Each rotor of a small quadcopter is turned by a face gear lying under the motor's pinion. Datum: the crossing of the rotor axis (upright) and the motor axis; z up, in mm.

Pinion: 9 teeth, module 0.3, 20°, profile shift +0.3, tip radius 1.74, root radius 0.95, toothed from 4.2 to 6.2 from the rotor axis. The reduction is to be 3.67. The rotor shaft is 1.5 in diameter with a diamond knurl from z −2.5 up to a 2.6 collar, whose underside is at z 2.2. The gear must sit against that collar. Below, a bush flange has its face at z −3.0, and the shaft can drop 0.13. The housing round the gear has a radius of 5.95, and its floor is at z −3.5, rising to −3.1 outside radius 4.1.

The rotor takes up to 2.9 mN·m and turns at up to 10,800 rpm. 1.2 million a year.

Nine pinion teeth and 3.67 to 1 give 33 teeth. The load is light, 2.9/5.25 = 0.55 N at the teeth, so moulded acetal is enough, and it slides well without grease.

Where the teeth may lie is narrow. Inside a radius of 4.65 mm the pinion would roll below its base circle and the flanks would no longer work. Outside is the housing. I set them from 4.8 to 5.7 mm, with a rim of 5.73 mm that clears the wall by about 0.2 mm. The tooth shape changes along that width, so it is built from three sections, with 0.12 mm of backlash.

A 3.2 mm hub, 5 mm long, runs up to the collar, which sets the gear's height. Its lower end at z −2.8 still clears the bush by 0.07 mm when the shaft drops. The web is 0.85 mm thick with five holes. The gate goes under a spoke, because a stub on the rim would rub the wall.

The model, in CadQuery:

```python
"""Crown gear. It is pressed up against the shaft's collar."""

from math import acos, cos, degrees, pi, radians, tan
import cadquery as cq

MODULE, PINION_TEETH, CROWN_TEETH, SHIFT, BACKLASH, TIP_ROOM = 0.3, 9, 33, 0.3, 0.12, 0.18
PINION_R = MODULE * PINION_TEETH / 2
PINION_TIP = PINION_R + MODULE * (1 + SHIFT)
CROWN_SECTIONS = [(4.8, 1.12), (5.25, 1.18), (5.7, 1.25)]  # radius, and the depth of the tooth's tip under the motor's axis
CROWN_R, CROWN_ROOT, CROWN_WEB, CROWN_HUB_D = CROWN_SECTIONS[-1][0], PINION_TIP + TIP_ROOM, 0.85, 3.2
CROWN_HOLES, CROWN_HOLE_R, CROWN_HOLE_D, CROWN_END_Z = 5, 3.1, 2.0, -2.8
BUSH_Z = 2.7
PLAY_UP = 0.02
SHAFT_D = 1.5
THRUST_Z = (2.2, BUSH_Z - PLAY_UP)
GEAR_PRESS = 0.04


def pinion_half_angle(r):
    """Half the angle that a pinion's tooth spans at radius r, in degrees."""
    pressure = radians(20)
    involute = lambda a: tan(a) - a
    thickness = MODULE * (pi / 2 + 2 * SHIFT * tan(pressure))
    return degrees(thickness / (2 * PINION_R) + involute(pressure) - involute(acos(min(PINION_R * cos(pressure) / r, 1))))


def crown_tooth(r, tip):
    """Section of a crown tooth at radius r: a rack tooth for the circle of the pinion that rolls there."""
    rolling = r * PINION_TEETH / CROWN_TEETH
    slope = tan(acos(PINION_R * cos(radians(20)) / rolling))
    half = lambda depth: pi * r / CROWN_TEETH - rolling * radians(pinion_half_angle(rolling)) - BACKLASH / 2 + (depth - rolling) * slope
    flank = [(half(tip), -tip), (half(PINION_TIP), -PINION_TIP), (half(PINION_TIP) + 0.03, -CROWN_ROOT)]
    outline = [*[(-y, z) for y, z in flank], *reversed(flank)]
    return cq.Wire.makePolygon([cq.Vector(r, y, z) for y, z in outline], close=True)


hub, top, end, back = CROWN_HUB_D / 2, THRUST_Z[0], CROWN_END_Z, -CROWN_ROOT - CROWN_WEB
bore, rim = (SHAFT_D - GEAR_PRESS) / 2, CROWN_R + 0.03

tooth = cq.Solid.makeLoft([crown_tooth(*section) for section in CROWN_SECTIONS], True)
teeth = cq.Workplane("XY").polarArray(0, 0, 360, CROWN_TEETH).eachpoint(lambda loc: tooth.moved(loc))

holes = (
    cq.Workplane("XY", origin=(0, 0, back))
    .polarArray(CROWN_HOLE_R, 0, 360, CROWN_HOLES)
    .circle(CROWN_HOLE_D / 2)
    .extrude(CROWN_WEB)
)

result = (
    cq.Workplane("XZ")
    .polyline([(bore + 0.15, end), (hub, end), (hub + 0.1, back), (rim, back), (rim, -CROWN_ROOT), (hub + 0.1, -CROWN_ROOT), (hub, top), (bore + 0.2, top), (bore, top - 0.3), (bore, end + 0.2)])
    .close()
    .revolve(360, (0, 0, 0), (0, 1, 0))
    .cut(holes)
    .union(teeth)
)
```
